A wire feeder rides on the elbow of a welding robot and has to swing freely as the arm moves. This part is the shaft it hangs on.

Depths are measured inward from the housing's outer face.

- Two 6804 bearings (20 × 32 × 7) fill 4 to 11 mm and 25 to 32 mm, with a spacer between their outer rings. Behind them a shoulder in the housing stops the second outer ring. Its 29 mm hole opens into the hollow housing at 35 mm.
- A circlip in the housing, from 2.8 to 4 mm deep, leaves a 22.9 mm opening.
- The feeder's bracket has a 14 mm spigot and four M5 screws on a 29 mm circle. It sits outside the face.
- The feeder weighs 5 kg, centred 100 mm outside the face. Allow three times its weight, 150 N, for the arm's movements.
- The shaft must be held both ways and come out for service.

Spatter and dust reach the outer end. We build 1,000 a year.

The shaft is turned from C45 bar, as every feature but the screw holes lies round its axis.

A 14 mm bore runs right through and centres the bracket. The head is 40 mm across and 7 mm thick, which leaves 3 mm outside the M5 threads and 5 mm inside them. It stands 1 mm clear of the housing, so nothing rubs.

Under the head a 22 mm collar passes the housing's circlip with 0.45 mm to spare, and bears on the outer bearing's inner ring. At the other end a 20 mm shaft circlip sits in a 19 mm groove just behind the second bearing. Collar and circlip hold the shaft both ways, and the circlip lets it out again.

Bending is greatest at the outer bearing: 150 N × 107.5 mm = 16 N m, on a 20 mm tube with a 14 mm bore, gives 27 MPa. Only the head is painted. Its bore and threads are masked, and so is the whole shaft below it, as paint would keep out the spigot, the screws and the circlip, which has only 0.1 mm to spare in its groove.

The model, in CadQuery:

```python
"""Feeder pivot. z = 0 is the housing's outer face and z points out of it, so depths in the housing are negative."""

import cadquery as cq

PIVOT_HEAD = (40, 1, 8)
PIVOT_DEPTH = 4
PIVOT_SPACER = 14
FEEDER_BOLTS = (29, 4, 5)
PIVOT_BEARING = (20, 32, 7)
PIVOT_FLOOR = PIVOT_DEPTH + 2 * PIVOT_BEARING[2] + PIVOT_SPACER

d, (head, under, top), end = PIVOT_BEARING[0] - 0.01, PIVOT_HEAD, -PIVOT_FLOOR
circle, count, bolt = FEEDER_BOLTS

# (diameter, z)
profile = [(14, top), (head - 2, top), (head, top - 1), (head, under), (22, under), (22, -PIVOT_DEPTH), (d, -PIVOT_DEPTH),
           (d, end), (19, end), (19, end - 1.3), (d, end - 1.3), (d, end - 3.5), (19, end - 4), (14, end - 4)]  # DIN 471 groove

shaft = (
    cq.Workplane("XZ")
    .polyline([(diameter / 2, z) for diameter, z in profile])
    .close()
    .revolve(360, (0, 0), (0, 1))
)
bolts = (
    cq.Workplane("XY", origin=(0, 0, under))
    .polarArray(circle / 2, 180 / count, 360, count)
    .circle(bolt / 2)
    .extrude(top - under)
)
shaft = shaft.cut(bolts)  # tapped

result = shaft
```
